Behind a window in a cart's rear skirt sit the charging contacts. Design their insulating carrier.

Datum is the window's middle on the skirt's inner face, which curves across the width at 498.5 mm radius. The window is an oblong of 146 x 45 mm. Two M3 welded studs stand 32 mm above and below; their root flanges are 4.5 mm across and 1 mm high.

The two contacts are bronze bars with round ends, 112 x 14 x 3 mm, lying level at 19 mm centres. Each has M4 countersunk screws, 20 mm long, 40 mm to each side. Round one screw of the upper bar and the opposite screw of the lower bar, a 7 mm metal post passes through to a cable. Two distance sensors with 10 mm barrels look out 64 mm to each side.

The bars carry 29.2 V and 20 A. Docking pushes with up to 250 N. 150 a year.

The carrier must insulate, follow a curve and hold many small features, so at 150 a year I print it from PA12 powder. It is 160 x 76 mm and 13 mm thick at the middle, which overlaps the window all round and takes in both studs.

Its front follows the skirt. A flat floor lies 5.5 mm back, since the skirt itself curves away by 5.4 mm at the window's ends. Each bar lies in a pocket 1 mm deeper, with 0.3 mm round it, so it can't turn and stands 2 mm above the floor. A rib of 4.4 mm parts the two pockets.

The screw holes are 4.5 mm, the post holes 7.4 mm and the sensor holes 10.4 mm. The studs' flanges have recesses.

Both studs lie on the centreline, so the worst push comes at a bar's end: 250 N x 56 mm = 14 N m. The section through the studs, less pockets, holes and recesses, has a modulus of about 840 mm³, so the stress is 17 MPa.

CAD program (FreeCAD, mm):

```python
"""Charge block."""

import FreeCAD as App
import Part
from FreeCAD import Vector

BOTH = (1, -1)  # right then left, upper then lower
CLEAR = {3: 3.4, 4: 4.5, 5: 5.5, 6: 6.6, 8: 9}  # clearance holes, ISO 273 medium
END_R = 500
SKIRT_T = 1.5
OBLONG = (146, 45)
CHARGE_BLOCK, CHARGE_STUDS, CHARGE_FLOOR = (160, 76, 13), 64, 5.5
CONTACT, CONTACT_PITCH, CONTACT_SCREWS, CONTACT_SUNK = (112, 14, 3), 19, 80, 1
DOCK_SENSOR, DOCK_SENSOR_X = (10, 12, 14), 64  # barrel, collar, its length; they look straight back
POST_D = 7
POST_PLAY = 0.4
STUD_RELIEF = (5.5, 1.5)


def grid(pitch_x, pitch_y):
    return [(s * pitch_x / 2, e * pitch_y / 2) for s in BOTH for e in BOTH]


CONTACT_BOLTS = grid(CONTACT_SCREWS, CONTACT_PITCH)
LUG_BOLTS = [CONTACT_BOLTS[2], CONTACT_BOLTS[1]]  # plus above, minus below


def hole(x, y, diameter, bottom=-CHARGE_BLOCK[2] - 1):
    """A drill from above the face down to bottom."""
    return Part.makeCylinder(diameter / 2, 1 - bottom, Vector(x, y, bottom))


def slot(length, width, depth, y=0):
    """A round-ended pocket along x, sunk from z = 0."""
    r = width / 2
    x = length / 2 - r
    wire = Part.Wire([
        Part.LineSegment(Vector(-x, y - r, 0), Vector(x, y - r, 0)).toShape(),
        Part.Arc(Vector(x, y - r, 0), Vector(x + r, y, 0), Vector(x, y + r, 0)).toShape(),
        Part.LineSegment(Vector(x, y + r, 0), Vector(-x, y + r, 0)).toShape(),
        Part.Arc(Vector(-x, y + r, 0), Vector(-x - r, y, 0), Vector(-x, y - r, 0)).toShape(),
    ])
    return Part.Face(wire).extrude(Vector(0, 0, -depth))


def skirt_block(size, studs):
    """A block whose face fits the inside of a bowed end, held by two weld studs."""
    radius = END_R - SKIRT_T
    block = Part.makeBox(*size, Vector(-size[0] / 2, -size[1] / 2, -size[2]))
    corners = [e for e in block.Edges if e.BoundBox.ZLength > size[2] / 2]
    block = block.makeFillet(4, corners)
    bow = Part.makeCylinder(radius, 2 * size[1], Vector(0, 0, -size[1]))
    bow.rotate(Vector(0, 0, 0), Vector(1, 0, 0), 90)
    bow.translate(Vector(0, 0, -radius))
    block = block.common(bow)
    for s in BOTH:
        y = s * studs / 2
        block = block.cut(hole(0, y, CLEAR[3], -size[2] - 1))
        block = block.cut(hole(0, y, STUD_RELIEF[0], -STUD_RELIEF[1]))
    return block


block = skirt_block(CHARGE_BLOCK, CHARGE_STUDS)
block = block.cut(slot(*OBLONG, CHARGE_FLOOR))
for s in BOTH:
    block = block.cut(slot(CONTACT[0] + 0.6, CONTACT[1] + 0.6,
                           CHARGE_FLOOR + CONTACT_SUNK, s * CONTACT_PITCH / 2))
for x, y in CONTACT_BOLTS:
    block = block.cut(hole(x, y, CLEAR[4]))
for x, y in LUG_BOLTS:
    block = block.cut(hole(x, y, POST_D + POST_PLAY))
for s in BOTH:
    block = block.cut(hole(s * DOCK_SENSOR_X, 0, DOCK_SENSOR[0] + POST_PLAY))

result = block.removeSplitter()
Part.show(result)
```
